For clamping, spreading and pulling, a jack needs a fixed jaw that can be set at any height on its bar, opposite a moving nose that grips from 81 to 140 mm left of the bar's middle. The bar is 51 × 22 mm, with channels 37 wide and 7 deep that leave an 8 mm web, and one M12 cup square bolt, with a neck 12.2 mm square, crosses its holes and is tightened by hand from the front. The top hole is 25 mm below the bar's end. The jaw takes 20.7 kN, up or down, about 97 mm from the bar's middle; the part must also lock 10 mm chain and take shackles with 25 mm pins, and 3,000 are needed a year for use in the open.

A plate on a single bolt would turn: 20.7 kN at 97 mm is 2 kNm. So the lower part is a sleeve round the bar, 67 mm high at its sides, which takes the moment on the bar's edges with about 30 kN. Tongues in both channels come within 0.75 mm of the web, so the bolt is sheared close to it and hardly bent. A broached square in the rear wall stops the bolt's neck from turning.

The jaw reaches 133 mm out and has teeth. Above it stands a plate 10.5 mm thick with a 15 mm deep rim. A keyhole narrows to a 13.5 mm slot that locks a chain link, and two 27.5 mm holes take the shackles. Chain goes in only with the jaw bolted in the bar's top hole, where the nose has its longest travel; lower down the bar stands behind the keyhole. A notched tip at the top serves for spreading.

These shapes suit a cored sand casting in ductile iron. In the middle of the jaw the load gives an estimated 410 MPa against a yield of 483. At the jaw's tip it would yield locally.

The part in FreeCAD (millimetres):

```python
"""Top clamp."""

import math
import FreeCAD as App
import Part
from FreeCAD import Vector

DRAFT = 1.5
WEB = 8
WAY_X = 26.8
WAY_Y = 12
TONGUE_W = 28
BRIDGE_Z = -16
RIDGE_PITCH = 6.5
RIDGE_R = 2.2
RIDGE_H = 1.2
CLAMP_TONGUE = WEB / 2 + 0.75  # two tongues carry the bolt close to the bar's web
NECK_HOLE = 13
CLAMP_WEB, CLAMP_RIM, RIM_W = -22.5, -27, 7.5
CLAMP_X, CLAMP_BOTTOM, CLAMP_TOP, WAVE_X, WAVE = 34.5, -39, 174.5, 45.5, 27.2
JAW_X, JAW_Z, JAW_RIDGES = -133, 32, 11
WAVES = [(WAVE_X if k % 2 else CLAMP_X, CLAMP_BOTTOM + k * WAVE, 8) for k in range(1, 8)]
JAW = [(JAW_X, JAW_Z, 4), (-61, JAW_Z, 2), (-55, JAW_Z - 5, 1.7), (-49, 50, 6.5), (-CLAMP_X, 50, 7)]
SPIKE = [(-CLAMP_X, CLAMP_TOP, 3), (-CLAMP_X, 155.5, 7), (-50, 155.5, 7), (-53.2, CLAMP_TOP + 1.5, 1.9), (-57.5, CLAMP_TOP + 1.5, 1.9)]
SKIRT = [(-CLAMP_X, CLAMP_BOTTOM, 4), (-22, CLAMP_BOTTOM, 6), (0, -26, 4), (22, CLAMP_BOTTOM, 6), (CLAMP_X, CLAMP_BOTTOM, 5)]
CLAMP = [*SKIRT, *WAVES, (33.5, CLAMP_TOP, 5), *SPIKE, (-57.5, 100, 22), (JAW_X, 66, 20), *JAW]
PANEL_X, PANEL_TOP = CLAMP_X - RIM_W, CLAMP_TOP - RIM_W
PANEL = [(-PANEL_X, -32, 2.5), (0, -17, 9), (PANEL_X + 1, -33, 3), *[(x - RIM_W - 0.5, z, r) for x, z, r in WAVES], (PANEL_X + 1, PANEL_TOP, 3),
         (-PANEL_X, PANEL_TOP, 3), (-PANEL_X, 148, 14), (-50, 148, 3), (-50, 95, 28), (JAW_X + RIM_W, 61, 12), (JAW_X + RIM_W, JAW_Z + RIM_W, 3),
         (-60.5, JAW_Z + RIM_W, 3), (-54.5, 57.5, 13), (-PANEL_X, 57.5, 14)]
SHACKLE_D, SHACKLE_AT = 27.5, [(0, 147.5), (-87, 54.5)]
KEYHOLE_D, KEYHOLE_Z, KEY_SLOTS = 41, 41, [(17, 73), (13.5, 100)]  # width and top of the throat, and of the slot that locks a link of 3/8 inch chain
CLAMP_BACK, SLEEVE_Y, SLEEVE_TOP, JAW_ROOT = 11, 20, 28, -WAY_X - 0.5  # a sleeve round the bar, with a rib up each side of the keyhole
SLEEVE = [SKIRT[0], SKIRT[-1], *WAVES[:2], (39, SLEEVE_TOP, 8), (37, 56, 4), (-JAW_ROOT, 56, 4), (-JAW_ROOT, SLEEVE_TOP, 5), (0, 17, 20),
          (JAW_ROOT, SLEEVE_TOP, 5), (JAW_ROOT, 66, 6), (-45, 66, 6), (-45, 50, 2.5), JAW[-1]]
JAW_BACK = [(-CLAMP_X, 10, 2.5), (JAW_ROOT, 10, 2.5), (JAW_ROOT, 100, 3), (-35, 100, 3), (-38, 72, 20), (-62, 62, 10), (-68, JAW_Z + 8, 4), (JAW_X, JAW_Z + 8, 3), *JAW]


def outline(corners):
    """A polygon of (x, z, radius) corners, rounded."""
    # each arc: its centre, -1 if it shrinks with the draft or 1 if it grows, and its spokes to start, middle and end
    points = [Vector(x, 0, z) for x, z, _ in corners]
    arcs = []
    for i, (_, _, radius) in enumerate(corners):
        corner = points[i]
        back = (points[i - 1] - corner).normalize()
        ahead = (points[(i + 1) % len(points)] - corner).normalize()
        half = back.getAngle(ahead) / 2
        inward = (back + ahead).normalize()
        centre = corner + inward * (radius / math.sin(half))
        start = corner + back * (radius / math.tan(half))
        end = corner + ahead * (radius / math.tan(half))
        grow = math.copysign(1, ahead.cross(back).y)
        arcs.append((centre, grow, (start - centre, inward * -radius, end - centre)))
    return arcs


def block(x0, x1, z0, z1, radius):
    return outline([(x0, z0, radius), (x1, z0, radius), (x1, z1, radius), (x0, z1, radius)])


def slot(width, z0, z1):
    """An upright slot on the z axis, with round ends."""
    r = width / 2
    right, up = Vector(r, 0, 0), Vector(0, 0, r)
    return [
        (Vector(0, 0, z1 - r), -1, (right, up, right * -1)),
        (Vector(0, 0, z0 + r), -1, (right * -1, up * -1, right)),
    ]


def draft_inset(y0, y1):
    return abs(y1 - y0) * math.tan(math.radians(DRAFT))


def section(profile, y, inset=0.0):
    """Start, middle and end of every arc of a profile at y, moved inwards by the inset."""
    return [
        [centre + spoke * (1 + grow * inset / spoke.Length) + Vector(0, y, 0) for spoke in spokes]
        for centre, grow, spokes in profile
    ]


def section_face(arcs):
    edges = []
    for i, arc in enumerate(arcs):
        edges.append(Part.LineSegment(arcs[i - 1][2], arc[0]).toShape())
        edges.append(Part.Arc(*arc).toShape())
    return Part.Face(Part.Wire(edges))


def solid_from(faces):
    """A solid within these faces, all of them facing outwards."""
    shell = Part.makeShell(faces)
    if shell.Volume < 0:
        faces = shell.Faces
        for face in faces:
            face.reverse()
        shell = Part.makeShell(faces)
    return Part.makeSolid(shell)


def pad(profile, y0, y1, edge=0.0):
    """A drafted extrusion of an (x, z) profile from y0 to y1, with a rounded top edge."""
    base = section(profile, y0)
    top = section(profile, y1, draft_inset(y0, y1))
    faces = [section_face(base), section_face(top)]
    for i, (centre, grow, spokes) in enumerate(profile):
        flat = [base[i - 1][2], base[i][0], top[i][0], top[i - 1][2], base[i - 1][2]]
        faces.append(Part.Face(Part.makePolygon(flat)))
        side = Part.LineSegment(base[i][0], top[i][0]).toShape()
        turn = math.degrees(spokes[0].getAngle(spokes[2]))
        faces.append(side.revolve(centre, Vector(0, grow, 0), turn))
    body = solid_from(faces)
    if edge:
        rim = [e for e in body.Edges if all(abs(v.Y - y1) < 1e-4 for v in e.Vertexes)]
        body = body.makeFillet(edge, rim)
    return body


def round_pad(x, z, radius, y0, y1):
    """A drafted round pad from y0 to y1."""
    return Part.makeCone(radius, radius - draft_inset(y0, y1), abs(y1 - y0), Vector(x, y0, z), Vector(0, y1 - y0, 0))


def twin(profile, y, edge=0.0):
    """A pad to both sides of the bar's middle plane, y = 0."""
    return pad(profile, 0, -y, edge).fuse(pad(profile, 0, y, edge))


def ridges(x, count, z, y0, y1):
    """A row of teeth for grip."""
    return [round_pad(x + k * RIDGE_PITCH, z, RIDGE_R, y0, y1) for k in range(count)]


def bar_way(z0, z1, tips):
    """The cored passage for the bar; tongues are left standing in the bar's channels, out to these tips."""
    way = twin(block(-WAY_X, WAY_X, z0, z1, 4), WAY_Y, 2.5)
    for y in tips:
        way = way.cut(pad(block(-TONGUE_W / 2, TONGUE_W / 2, BRIDGE_Z, -BRIDGE_Z, 4), math.copysign(WAY_Y, y), y, 2))
    return way


def clamp_casting():
    parting, teeth = -WAY_Y, (JAW_X + 4.5, JAW_RIDGES, JAW_Z - RIDGE_H + RIDGE_R)
    openings = [round_pad(x, z, SHACKLE_D / 2, CLAMP_RIM, parting) for x, z in SHACKLE_AT]
    # the seam of the keyhole's cone is turned up into the throat, which removes it
    keyhole = round_pad(0, KEYHOLE_Z, KEYHOLE_D / 2, CLAMP_RIM, parting)
    openings.append(keyhole.rotated(Vector(0, 0, KEYHOLE_Z), Vector(0, 1, 0), -90))
    for width, top in KEY_SLOTS:
        openings.append(pad(slot(width, KEYHOLE_Z, top), CLAMP_RIM, parting))

    clamp = pad(outline(CLAMP), parting, CLAMP_RIM, 1.2)
    clamp = clamp.cut(pad(outline(PANEL), CLAMP_RIM, CLAMP_WEB, 2))
    for opening in openings:
        clamp = clamp.cut(opening)

    # the root of the jaw lies within the sleeve, so only the sleeve forms the corner they share
    jaw_back = pad(outline(JAW_BACK), parting, CLAMP_BACK, 1.5)
    jaw_back = jaw_back.cut(Part.makeBox(22, 40, 59, Vector(-42, -20, 0)))
    clamp = clamp.fuse(jaw_back)
    clamp = clamp.fuse(pad(outline(SLEEVE), parting, SLEEVE_Y, 1.5))
    clamp = clamp.removeSplitter()
    clamp = clamp.cut(bar_way(CLAMP_BOTTOM - 10, SLEEVE_TOP + 10, (-CLAMP_TONGUE, CLAMP_TONGUE)))
    for tooth in ridges(*teeth, parting, CLAMP_RIM + 1.5) + ridges(*teeth, parting, CLAMP_BACK - 2):
        clamp = clamp.fuse(tooth)
    return clamp


# a round hole for the bolt in front, a square one for its neck behind
neck = NECK_HOLE / 2
result = clamp_casting()
result = result.cut(Part.makeCylinder(neck, -CLAMP_RIM, Vector(0, 0, 0), Vector(0, -1, 0)))
result = result.cut(section_face(section(block(-neck, neck, -neck, neck, 1), 0)).extrude(Vector(0, SLEEVE_Y, 0)))
result = result.removeSplitter()
Part.show(result)
```
